Inside a cleaning robot, a water tank stands above two lifting actuators. This part separates them and carries both. Origin: machine centreline, on the floor under the drive axle; y points forward, z up.

- Tank above: flat floor at z 378 mm, x ±208 mm, y −140 to 280, corners R50; 25 kg of water.
- Side plates, 4 mm thick, inner faces at x ±213, y −75 to 290, with slots 24.2 × 4.2 mm at y −50 and 190.
- Cross plate, 4 mm thick, rear face at y 290, with equal slots at x ±120.
- Below: two actuator forks on the centreline at y 214.2 and −122, each with two M4 threads 9 mm before and behind its middle. Each can pull down with 300 N. Between them a battery, y −25 to 107, reaches up to z 369.
- Passages: 38 mm hoses at (118, −108) and (48, 262); an 18 mm hose with a 20 mm flange at (−146, −84); an 18 mm probe at (150, 200). Drips from a gutter, whose flat floor is 36 mm wide and ends at y 284 on the centreline, must fall through.
- Damp. 1,000 a year.

Everything here is a flat interface, so the part is one laser-cut sheet of 4 mm S235, welded in and coated with the frame. Six tabs pass through the neighbours' slots and end flush with their outer faces. They set the frame square without a large fixture.

The rear fork is the hard case, because it pulls 47 mm behind the side plates. If a strip 100 mm wide carries it over the 426 mm span, the moment is 300 × 426 / 4 = 32 N·m and the stress about 120 MPa. The strip's share of the full tank, 58 N spread over the span, adds 58 × 426 / 8 = 3 N·m, or 12 MPa. Together they make about 130 MPa, and S235 yields at 235 MPa. That is a rough figure for a stalled actuator, and worth a load test.

The fork screws are countersunk from above so that the tank stands flat. Hose holes are 42 mm, and those for the small hose and the probe 28 mm, which leaves room for the tank's moulding error. The rear corners are cut off at 45 mm, close to the tank's rounding. The front edge also has a notch 36 mm wide and 12 mm deep, through which the gutter's drips fall.

The part in CadQuery (millimetres):

```python
"""Shelf."""

import math
import cadquery as cq

BOTH = (1, -1)
CLEAR = {3: 3.4, 4: 4.5, 5: 5.5, 6: 6.6, 8: 9}  # clearance holes of metric screws
HOSE_D = 42
STEEL_T = 4
FRAME_X = 213
FRAME_Y = (-75, 290)
TANK_Z = 378
TAB = 24
TAB_L = 6
FRAME_TABS_Y = (-50, 190)
BULKHEAD_TABS_X = (-120, 120)
DRAIN_WAY = (118, -108)
LINK_L = 100
LINK_ANGLE = math.radians(-8.5)
PIVOTS_Z = (110, 160)
DECK_PINS = [cq.Vector(0, LINK_L * math.cos(LINK_ANGLE), z + LINK_L * math.sin(LINK_ANGLE)) for z in PIVOTS_Z]
FORK_DROP = 24
FORK_SCREW_Y = 9
ACTUATOR_Z, ACTUATOR_L = TANK_Z - STEEL_T - FORK_DROP, 235  # from pin to pin
ARM_PIN = cq.Vector(0, -122, ACTUATOR_Z - ACTUATOR_L)
FORKS_Y = (DECK_PINS[1].y + math.sqrt(ACTUATOR_L ** 2 - (ACTUATOR_Z - DECK_PINS[1].z) ** 2), ARM_PIN.y)  # the front actuator leans ahead, clear of the battery
TANK_TAIL = -140
EXHAUST_AT = (48, 262)
STRAINER_AT = (-146, -84)
PROBES_AT = ((-36, 195), (150, 200), (200, 728))


def mirrored(half):
    """A whole outline from its right half."""
    return [*half, *((-x, y) for x, y in reversed(half) if x)]


def both_sides(spots):
    return [(s * x, y) for s in BOTH for x, y in spots]


def fork_screws():
    return [(0, y + s * FORK_SCREW_Y) for y in FORKS_Y for s in BOTH]


inset = TAB_L - STEEL_T  # the tabs end flush with the plates

notch = (
    cq.Workplane("XY", origin=(0, FRAME_Y[1], TANK_Z - STEEL_T / 2))
    .box(36, 24, 3 * STEEL_T)
    .edges("|Z")
    .fillet(4)
)

shelf = (
    cq.Workplane("XY", origin=(0, 0, TANK_Z))
    .polyline(mirrored([(FRAME_X, FRAME_Y[1]), (FRAME_X, FRAME_Y[0] - 20), (FRAME_X - 45, TANK_TAIL)]))
    .close()
    .extrude(-STEEL_T)
    .pushPoints(both_sides([(FRAME_X - inset, y) for y in FRAME_TABS_Y]))
    .rect(2 * TAB_L, TAB)
    .extrude(-STEEL_T)
    .pushPoints([(x, FRAME_Y[1] - inset) for x in BULKHEAD_TABS_X])
    .rect(TAB, 2 * TAB_L)
    .extrude(-STEEL_T)
    .pushPoints([STRAINER_AT, PROBES_AT[1]])
    .hole(28)
    .pushPoints([DRAIN_WAY, EXHAUST_AT])
    .hole(HOSE_D)
    .cut(notch)
    .pushPoints(fork_screws())
    .cskHole(CLEAR[4], 9, 90)
)

result = shelf
```
